A robotic mower's electronics sit in a plastic tub under a screwed lid. This part seals the joint.

- The tub's rim has a groove 5.2 mm wide and 2.7 mm deep. The lid closes flat on the rim.
- The groove's middle runs 1.8 mm outside this outline, in mm from the drive axle and the centre line, mirrored: (-135, 62), (-100, 112), (140, 112), (175, 124), (258, 124), (325, 52), corners rounded to 18.
- Screws stand 56 to 102 mm apart outside the groove. The lid's flange is only 3 mm thick and must not bow between them.
- Water jets, sun-warmed plastic, frost. The lid is opened for repairs.
- 20,000 a year.

The long screw pitch and thin flange call for a seal that closes with little force, so I take closed-cell EPDM sponge. Solid rubber would not even fit: a section of 4 x 4 mm is 16 mm², and the groove holds 14. Sponge gives up that volume in its cells.

At 4 mm high it is squeezed to 2.7, by a third, which leaves travel for a flange that bows slightly. At 4 mm wide it has 0.6 mm free on each side, so it drops into the groove without being stretched and has room to spread.

It is die cut from 4 mm sheet as one closed loop that follows the groove's middle. A strip would be cheaper in material but would leave a butt joint for a water jet to find.

The part in build123d (millimetres):

```python
"""Gasket."""

from build123d import *

DRAFT = 1
PLAN = [(-135, 62), (-100, 112), (140, 112), (175, 124), (258, 124), (325, 52)]
PLAN_R = 18
GROOVE_AT = 1.8
GASKET_W = 4
GASKET_H = 4


def around(points):
    """A closed outline from the points of its right side."""
    return list(points) + [(x, -y) for x, y in points[::-1] if y]


def outline(points, radius=0, grow=0):
    """A flat face with round corners, drawn grow further out."""
    if sum(a[0] * b[1] - b[0] * a[1] for a, b in zip(points, points[1:] + points[:1])) < 0:
        points = points[::-1]
    with BuildSketch() as sketch:
        Polygon(*points, align=None)
        if radius:
            fillet(sketch.vertices(), radius)
        if grow:
            offset(amount=grow, kind=Kind.INTERSECTION)
    return sketch.sketch.face()


def tapered(face, root, tip, angle=DRAFT):
    """The face at the height root, drawn to tip with draft."""
    way = (0, 0, abs(tip - root))
    solid = Solid.extrude_taper(face, way, angle) if angle else Solid.extrude(face, way)
    return (solid if tip > root else solid.mirror(Plane.XY)).moved(Pos(0, 0, root))


def pad(face, root, tip, angle=DRAFT, mode=Mode.ADD):
    add(tapered(face, root, tip, angle), mode=mode)


def plan(grow=0):
    return outline(around(PLAN), PLAN_R, grow)


def band(shape, middle, width):
    """A strip round an outline; shape gives that outline grown by an amount."""
    return Face(shape(middle + width / 2).outer_wire(), [shape(middle - width / 2).outer_wire()])


with BuildPart() as gasket:
    pad(band(plan, GROOVE_AT, GASKET_W), 0, GASKET_H, 0)

result = gasket.part
```
